- Four a year, one per wheel of a contest rover; each hangs a gear motor under a flat plate.
- Datum: the wheel's axle, and a plane P square to it, 29.5 mm inward of the wheel's middle.
- Plate: underside 31 above the axle, edge 1.5 inward of P. M4 bolts 14.5 either side of the axle: two at 8.5 inward of P, a third at 20 inward, on the left at two wheels and on the right at the others.
- Gearbox: 37 diameter, centred 7 above the axle, front face 2 outward of P. Boss 12 diameter around the shaft. M3 holes, 3 deep, at ±13.4 sideways, 0.75 below and 14.75 above the axle.
- A turning hub, 44 across, starts 9.1 outward of P.
- Nothing may hang lower than the gearbox.
- Load: 16 N up, 37.5 outward of P; motor stall torque 1.1 N m. Grit.

Two flat faces at right angles are what stock angle already gives, so I saw 50 mm lengths of 40 x 30 x 5 aluminium angle and mill only the features. Bending is 16 N x 35.5 mm = 0.57 N m. Through the boss and screw holes about 77 mm³ of section modulus remains, so the stress is about 7 MPa.

A seat 37.6 across and 2 deep puts the gearbox's face where it belongs and clears the angle's root. It leaves a 3 mm web, so an M3 x 6 screw with a 0.5 mm lock washer goes 2.5 mm into a 3 mm hole. The screw heads stay 1.95 mm clear of the hub. A 12.3 mm hole centres the boss.

The foot has four holes although three bolts are used, so one part serves both hands. The leg ends 9 mm below the axle, above the gearbox's underside. Its lower corners are cut by 4 mm, and it is anodised black.

The model, in build123d:

```python
"""Motor bracket. Angle 40 x 30 x 5. The origin is on the axle, in the leg's inner face; x is up."""

import math
from build123d import *

UP = (Align.CENTER, Align.CENTER, Align.MIN)
CLEAR = {2: 2.4, 3: 3.4, 4: 4.5, 5: 5.5}  # clearance holes, ISO 273 medium
LEAD_IN = 0.4
WHEEL_D = 100
MOTOR_OFF = 7
MOTOR_RING = 31
MOTOR_SEAT, MOTOR_SINK = 37.6, 2  # the milled seat clears the angle's root, and brings the gearbox nearer to the wheel
MOTOR_HOLES = [(MOTOR_RING / 2 * math.cos(math.radians(a)), MOTOR_RING / 2 * math.sin(math.radians(a)) - MOTOR_OFF) for a in (30, 150, 210, 330)]
DECK, PLATE_T = 86, 5
UNDERSIDE = DECK - PLATE_T
BRACKET_W, BRACKET_H, BRACKET_FOOT, BRACKET_T, BRACKET_CUT = 50, 40, 30, 5, 4  # stock angle
BRACKET_TOP = UNDERSIDE - WHEEL_D / 2  # above the axle
BRACKET_ROWS, BRACKET_SPAN = (8.5, 20), 29  # bolt rows behind the leg
BOSS_HOLE = 12.3  # pilots the gearbox's boss

foot, under = BRACKET_TOP - BRACKET_H, BRACKET_TOP - BRACKET_T
with BuildPart() as bracket:
    with BuildSketch(Plane.XZ):
        Polygon((foot, 0), (under, 0), (under, BRACKET_T - BRACKET_FOOT), (BRACKET_TOP, BRACKET_T - BRACKET_FOOT), (BRACKET_TOP, BRACKET_T), (foot, BRACKET_T), align=None)
    extrude(amount=BRACKET_W / 2, both=True)
    chamfer(bracket.edges().filter_by(Axis.Z).group_by(Axis.X)[0], BRACKET_CUT)
    with Locations((MOTOR_OFF, 0)):
        Cylinder(MOTOR_SEAT / 2, MOTOR_SINK, align=UP, mode=Mode.SUBTRACT)
    with Locations(Pos(0, 0, MOTOR_SINK) * Rot(180, 0, 0)):
        CounterSinkHole(BOSS_HOLE / 2, BOSS_HOLE / 2 + LEAD_IN, BRACKET_T, 90)
    with Locations(*[(-y, x, BRACKET_T) for x, y in MOTOR_HOLES]):
        Hole(CLEAR[3] / 2, BRACKET_T)
    with BuildSketch(Plane.YZ.offset(under)):
        with Locations(*[(side * BRACKET_SPAN / 2, -row) for side in (-1, 1) for row in BRACKET_ROWS]):
            Circle(CLEAR[4] / 2)
    extrude(amount=BRACKET_T, mode=Mode.SUBTRACT)

result = bracket.part
```
